A motion platform's top is an aluminium plate 15 mm thick, and 150 kg standing on its middle may sink it by no more than 1 mm. This piece stiffens it from below: three lie along the plate's sides, and two run under its centre strip, 150 mm wide, centred 25 mm to each side of the centreline. M8 load screws may come through on that centreline. On the two centre pieces, the plate above is milled 1 mm thinner from 26 to 176 mm to one side of their middle, and no screw may enter there. Under the strip, 756 mm of length is free. With five in each platform, 50 are made a year.

Depth below the plate gives the most stiffness for its weight, so each piece is a solid bar 30 mm deep and 25 mm wide. Two of them, bonded under the centre strip, raise its second moment of area, at full plate thickness, from 42,000 to 610,000 mm⁴. This counts only if plate and bars bend as one, so the back stays bare for epoxy, which takes the shear. Whether the sag stays within 1 mm is to be tested.

Stock 6063 bar needs only sawing to 750 mm, drilling and counterboring. The 25 mm width leaves a 25 mm gap on the centreline for the load screws.

Five M5 screws hold the bar while the glue sets and stay as a safeguard. They stand at 0, ±190 and ±345 mm, which keeps them out of the thinned area. Their heads sit in counterbores 9 mm deep.

CAD program (OpenSCAD, mm):

```openscad
// Stiffener. Its back, which is bonded to the top plate, lies on z = 0.

$fn = 96;
eps = 0.01;

CLEAR = 5.5;  // M5, ISO 273, medium
COUNTERBORE = 9;
STIFFENER_H = 30;
STIFFENER_L = 750;
STIFFENER_W = 25;
STIFFENER_SEAT = 9;
STIFFENER_HOLES = [-345, -190, 0, 190, 345];  // none lies under the plate's thinned area

// Bored upwards from z = 0
module hole(d, depth) {
    translate([0, 0, -eps])
        cylinder(d = d, h = depth + eps);
}

difference() {
    translate([-STIFFENER_L / 2, -STIFFENER_W / 2, -STIFFENER_H])
        cube([STIFFENER_L, STIFFENER_W, STIFFENER_H]);

    for (x = STIFFENER_HOLES)
        translate([x, 0, -STIFFENER_H]) {
            hole(CLEAR, STIFFENER_H + eps);
            hole(COUNTERBORE, STIFFENER_SEAT);
        }
}
```
